- Seals the lid over the electronics bay in a robot's base. The hall is hosed down and there is oil about; the bay must stay dry to IP67.
- Datum: centre of the lid.
- Below: a milled iron face round an opening of 180 × 280 mm with 20 mm corners.
- Above: a 3 mm steel lid, 230 × 330 mm with 16 mm corners.
- Ten M6 screws pass through: at (±102, ±153), (0, ±153) and (±102, ±51) mm.
- Screwed down, the lid stands 1.6 mm above the face.
- The lid comes off for service, so the seal must lift away with it or stay put in one piece.
- 1,500 a year.

The joint is flat, wide and opened now and then, so a loose sheet gasket suits it better than sealant, which would have to be scraped off each time.

I use NBR because it stands oil and water. A 2 mm sheet closed to 1.6 mm is squeezed by 20%, enough to follow a milled face, but perhaps not a thin lid that bows between its screws.

The outline follows the lid and the window follows the opening, which leaves a band 25 mm wide all round. The 6.6 mm screw holes keep about 9 mm of rubber on either side, and 7.7 mm at the rounded corners, so water has no short way in along a screw. The screws are 102 mm apart everywhere, so every span is squeezed alike, but not evenly along its length. A 20% squeeze takes about 1 MPa in NBR of middling hardness, or 25 N per mm of band; under that, a 25 × 3 mm strip of lid would bow by 0.6 mm between two screws, more than the 0.4 mm of squeeze. The rubber is therefore pressed less midway, and IP67 stays open until a closed bay has lain under 1 m of water for 30 minutes. If it leaks, the lid must be 5 mm thick, which bows about a fifth as much.

A steel-rule die cuts outline, window and holes in one stroke, so they always agree. The die is cheap, and the shape is plain enough to need nothing better.

The part in build123d (millimetres):

```python
"""Lid gasket, as cut, with its underside at z = 0. The lid's centre is at (-500, 0), not at the origin."""

import math
from build123d import *

CENTRE = [(0, 0)]
CLEAR = {3: 3.4, 4: 4.5, 5: 5.5, 6: 6.6, 8: 9, 10: 11, 12: 13.5, 16: 17.5, 24: 30}


def polar(r, angle, about=(0, 0)):
    return (about[0] + r * math.cos(math.radians(angle)), about[1] + r * math.sin(math.radians(angle)))


def grid(us, vs):
    return [(u, v) for u in us for v in vs]


def corners(u0, u1, v0, v1, r):
    return [(u1 - r, v0 + r, r), (u1 - r, v1 - r, r), (u0 + r, v1 - r, r), (u0 + r, v0 + r, r)]


def hull(circles, inset=0):
    """The sketch of a band stretched anticlockwise round circles (u, v, r)."""
    pairs = list(zip(circles, [*circles[1:], circles[0]]))
    normals = [math.degrees(math.atan2(b[1] - a[1], b[0] - a[0]) - math.acos((a[2] - b[2]) / math.dist(a[:2], b[:2]))) for a, b in pairs]
    edges = []
    for k, (a, b) in enumerate(pairs):
        wrap = (normals[k] - normals[k - 1]) % 360
        edges.append(Edge.make_three_point_arc(*[polar(a[2] - inset, normals[k - 1] + wrap * part, a) for part in (0, 0.5, 1)]))
        edges.append(Edge.make_line(polar(a[2] - inset, normals[k], a), polar(b[2] - inset, normals[k], b)))
    return Face(Wire(edges))


LID, LID_OPENING = corners(-615, -385, -165, 165, 16), corners(-590, -410, -140, 140, 20)
LID_SPOTS = grid((-602, -500, -398), (-153, 153)) + grid((-602, -398), (-51, 51))
GASKET_SHEET = 2


def discs(d, spots=CENTRE):
    with BuildSketch() as circles:
        with Locations(*spots):
            Circle(d / 2)
    return circles.sketch


rim = LID
opening = LID_OPENING
spots = LID_SPOTS

with BuildPart() as sheet:
    extrude(hull(rim), GASKET_SHEET)
    extrude(hull(opening), GASKET_SHEET, mode=Mode.SUBTRACT)
    extrude(discs(CLEAR[6], spots), GASKET_SHEET, mode=Mode.SUBTRACT)

result = sheet.part
```
